On each wheel axle of the robot's drive there is room for two belt pulleys side by side, but only one is fitted. Fill the other place, so that the pulley can't wander along the axle.

The axle is 16 mm in diameter. A fixed key, 5 mm wide and standing 2 mm above the shaft, runs through part or all of this place, and your piece has to slide on over it. The free length is 19 mm. It has a keyed pulley on one side and, on the other, either a wheel boss 30 mm across or a ring 20 mm across. A fixed cover leaves 23 mm of radius around the axle. Side force is at most 60 N, and there's no torque to carry. Splash water and grit. 80 a year.

It is a plain sleeve 19 mm long, turned from 6061-T6 bar, with a 16 mm bore and a broached keyway. Aluminium is light and quick to machine, and the load is small: 60 N over the face of the 20 mm ring is under 1 MPa.

The key settles the outside diameter. The keyway is 5.05 mm wide and its top lies 10.3 mm from the axis, 0.3 mm above the key. A sleeve of 20 mm, like the ring beside it, would be cut right through. At 26 mm there is still about 2.4 mm of wall at the keyway's corners. That diameter also covers the ring's whole face and stays 10 mm inside the cover.

The keyway runs the full length, so the sleeve goes on either way round and on either side of the pulley.

The part in build123d (millimetres):

```python
"""Axle spacer. Fills the empty place beside the pulley; its keyway passes over the key."""

from build123d import *

SHAFT_D = 16
KEY = 5
TRAVEL_BELT = 15
SPACER_D = 26
KEYWAY = KEY + 0.05
KEYWAY_TOP = SHAFT_D / 2 + 2.3
PULLEY_W = TRAVEL_BELT + 4
ON_FLOOR = (Align.CENTER, Align.CENTER, Align.MIN)
PZ = (0, 0, 1)


def keyed_bore():
    """A 16 H7 bore with its DIN 6885 keyway toward +y."""
    with BuildSketch() as bore:
        Circle(SHAFT_D / 2)
        Rectangle(KEYWAY, KEYWAY_TOP, align=(Align.CENTER, Align.MIN))
    return bore.sketch


with BuildPart() as spacer:
    Cylinder(SPACER_D / 2, PULLEY_W, align=ON_FLOOR)
    extrude(keyed_bore(), amount=PULLEY_W, dir=PZ, mode=Mode.SUBTRACT)

result = spacer.part
```
